Three arms at the top of a buoy's mast end in small aluminium platforms for instruments. A ring should tie their tips together, keep ropes off the instruments, and carry a light whip antenna on a tab between two platforms.

With the mast's axis as centre, the platforms lie at 90, 210 and 330 degrees and the tab at 280 degrees. All are 6 mm thick and end on a circle of 416 mm radius, where the ring is joined to them for good at mid-height. Each platform meets it over about 34 degrees. Outside that circle there is free air.

It sits almost 4 m above the sea, so every kilogram there works against stability. Gusts reach 50 m/s. Salt air, constant motion; 30 a year.

High on the mast, the ring should be stiff but light. I use 6061 aluminium tube, 28 mm across with a 2 mm wall. The 2.7 m hoop weighs 1.2 kg; a solid bar of the same size would weigh 4.5 kg.

The centreline's radius is 430 mm, so the inner side just touches the platforms' ends at 416 mm. Between platforms the ring spans about 86 degrees, or 645 mm. In a 50 m/s gust its front and back together catch about 90 N, which is little for three such supports.

The tube is rolled into a hoop and closed with one butt weld at 0 degrees, away from every platform and from the tab. The ends stand 0.75 mm apart as a root gap. A 4 mm hole in the underside lets hot air out while the weld is closed, and later lets condensation drain.

The model, in FreeCAD:

```python
"""Sensor ring."""

from math import cos, radians, sin
import FreeCAD as App
import Part
from FreeCAD import Vector

HOOP_ARC, HOOP_VENT, HOOP_VENT_ANGLE = 359.9, 4, 160  # root gaps and vents of welded rings
RING_R = 430
RING_TUBE = 28
RING_WALL = 2


def polar(r, angle, z=0):
    return Vector(r * cos(radians(angle)), r * sin(radians(angle)), z)


radius = RING_R
d = RING_TUBE
wall = RING_WALL

center = Vector(radius, 0, 0)
outer = Part.Face(Part.Wire(Part.makeCircle(d / 2, center, Vector(0, 1, 0))))
inner = Part.Face(Part.Wire(Part.makeCircle(d / 2 - wall, center, Vector(0, 1, 0))))
profile = outer.cut(inner).Faces[0]
ring = profile.revolve(Vector(0, 0, 0), Vector(0, 0, 1), HOOP_ARC)

vent = Part.makeCylinder(HOOP_VENT / 2, d, polar(radius, HOOP_VENT_ANGLE, -d))

result = ring.cut(vent)
Part.show(result)
```
